A gripper picks a workpiece by a rib 5 to 7 mm thick. This finger takes one side of the rib and must also stop it from slipping out forwards. Sizes in mm, forward from the gripper's head and outward from its centre plane, jaws closed.
- Bracket: groove 12.5 wide, floor at 11, from 1.3 to 15.7 forward. M3 screws at 3.9 and 11.7 enter 5.1 and 5.8 past the floor.
- Rib: from 27 to 33 forward, on the centre plane.
- Opposing finger: its gripping face is at 2.2 and it ends at 33.4.
- The jaw opens 3. The fingers approach the rib from behind, open.
- The nest leaves 42 forward on this side.
- Load: 60 N outward at 35.7.
- 1,000 a year; dry indoor use, bare metal preferred.

To stop the rib, the finger has to pass its far end. The blade reaches 37.3 mm forward, and its last 3.2 mm form a lip 1.1 mm high. The gripping face behind the lip lies 2.2 mm from the centre plane, so it meets even a 5 mm rib before the jaws close fully. Open, the lip stands 4.1 mm out and clears half of a 7 mm rib by 0.6 mm.

Stainless 420 needs no coating. Block and blade are milled from one piece. The block is 12.35 mm wide for the bracket's groove, with two M3 threads 6.9 mm deep.

The blade is 9.4 mm wide. An outer notch leaves it 2.0 mm thick behind the lip, its weakest place: 60 N × 7 mm / 6.3 mm³ = 67 MPa, far below the steel's yield point. The notches' inside corners have a 0.76 mm radius from the cutter.

The model, in CadQuery:

```python
"""Long finger.

x runs to the rear, from an origin 16.3 mm behind the head's front face: a place f forward of the head is at x = -16.3 - f.
y runs outward from the gripper's centre plane, jaws closed; z runs across the finger's width, from its middle.
"""

from math import radians, tan
import cadquery as cq

FINE_EDGE = 0.2
CUTTER_R = 0.762
DRILL_POINT = 140
M1_6, M2, M2_5, M3 = 1.6, 2, 2.5, 3
PITCH = {M1_6: 0.35, M2: 0.4, M2_5: 0.45, M3: 0.5}  # ISO 261, coarse
BRACKET_FRONT = -32
SCREW_X, SCREW_PITCH, TIP_SCREW_X = -8.2, 6, -28
ROW_X = [SCREW_X - k * SCREW_PITCH for k in range(3)]
FINGER_INNER, FINGER_SEAT, FINGER_THICKNESS, FINGER_REAR, FINGER_CHAMFER = 1.1, 11, 12.5, -17.8, 0.8
FINGER_THREAD, FINGER_DRILL = 6.9, 8  # M3
FINGER_PLAY = 0.15  # in the bracket's groove; both widths are milled
BLADE_THICKNESS, BLADE_CHAMFER, BLADE_R = 9.4, 0.4, CUTTER_R
RELIEF_X, RELIEF_Y = -40.7, 2.2
LONG_TIP, LONG_OUTER, LONG_PAD_X = -53.6, 5.3, -50.4
NOTCH_X, NOTCH_Y = (-51.4, -45), 4.2
LONG_NOTCHES = [(LONG_PAD_X, RELIEF_X, RELIEF_Y, -1), (*NOTCH_X, NOTCH_Y, 1)]


def tapped(d, thread_depth, drill_depth, point=DRILL_POINT):
    """A blind hole down from y = 0, ending in the drill's point; its thread is plain, at the major diameter."""
    drill_r = (d - PITCH[d]) / 2
    return (
        cq.Workplane("XY")
        .polyline([
            (0, 0),
            (0, -drill_depth - drill_r / tan(radians(point / 2))),
            (drill_r, -drill_depth),
            (drill_r, -thread_depth),
            (d / 2, -thread_depth),
            (d / 2, 0),
        ])
        .close()
        .revolve(360, (0, 0, 0), (0, 1, 0))
    )


def notch_outline(start, end, floor, side, z, margin=0):
    """A notch's rounded outline at height z, larger by the margin all round."""
    outline = (
        cq.Sketch()
        .rect(end - start + 2 * margin, 4 * BLADE_R + 2 * margin)
        .vertices()
        .fillet(BLADE_R + margin)
    )
    centre = ((start + end) / 2, floor + side * 2 * BLADE_R, z)
    return cq.Workplane("XY", origin=centre).placeSketch(outline)


tip = LONG_TIP
outer = LONG_OUTER
notches = LONG_NOTCHES

block = (
    cq.Workplane("XY", origin=(BRACKET_FRONT, FINGER_INNER, 0))
    .box(
        FINGER_REAR - BRACKET_FRONT,
        FINGER_SEAT - FINGER_INNER,
        FINGER_THICKNESS - FINGER_PLAY,
        centered=(False, False, True),
    )
    .edges("|Y and <X")
    .chamfer(FINGER_CHAMFER)
)
blade = (
    cq.Workplane("XY", origin=(tip, FINGER_INNER, 0))
    .box(BRACKET_FRONT - tip, outer - FINGER_INNER, BLADE_THICKNESS, centered=(False, False, True))
    .edges("|X and >Y")
    .chamfer(BLADE_CHAMFER)
)
part = block.union(blade)

for notch in notches:
    part = part.cut(notch_outline(*notch, z=-BLADE_THICKNESS).extrude(2 * BLADE_THICKNESS))

# broken edges of the notches that end short of the block
for notch in notches:
    if notch[1] < BRACKET_FRONT:
        edge = notch_outline(*notch, z=-BLADE_THICKNESS / 2, margin=FINE_EDGE).extrude(FINE_EDGE, taper=45)
        part = part.cut(edge).cut(edge.mirror("XY"))

for x in (ROW_X[2], TIP_SCREW_X):
    part = part.cut(tapped(M3, FINGER_THREAD, FINGER_DRILL).translate((x, FINGER_SEAT, 0)))

result = part
```
